A laboratory cabinet has a monitor standing loose on its smooth plastic console. Something between the two must keep it from sliding when its buttons are pressed, and save the plastic from scratches. Datum: the middle of the console's flat top.

- Flat top: about 304 mm wide and 170 mm deep, level, with rounded edges beyond.
- Monitor: 3.3 kg, on an oval foot 236 mm wide and 160 mm deep, whose middle is 5 mm behind the datum.
- The monitor must lift off for cleaning, and so must this part.
- Xylene is handled on a worktop 79 mm lower, in front; stray drops are wiped off.
- 400 a year.

Weight and friction can do the holding, so this is a plain rubber sheet that lies loose. The monitor weighs 3.3 x 9.81 = 32 N; with a friction of about 0.5 it takes some 16 N to push it along, more than a finger needs for a button.

The mat is 300 x 168 mm, nearly the whole flat top, and stops just before the rounded edges, where it would lift. The foot's rear tip passes it by 1 mm, which does no harm. It is 2 mm thick, with 4 mm corner radii.

A steel-rule die cuts it from NBR sheet in one stroke, with no mould to pay for. NBR swells if xylene stands on it, so drops have to be wiped off; a spoilt mat is simply lifted away and replaced.

The part in CadQuery (millimetres):

```python
"""Monitor mat."""

import cadquery as cq

THICK = 2
MONITOR_MAT = (300, 168)
MAT_R = 4


def mat(length, width):
    return (
        cq.Workplane("XY")
        .box(length, width, THICK, centered=(True, True, False))
        .edges("|Z")
        .fillet(MAT_R)
    )


result = mat(*MONITOR_MAT)
```
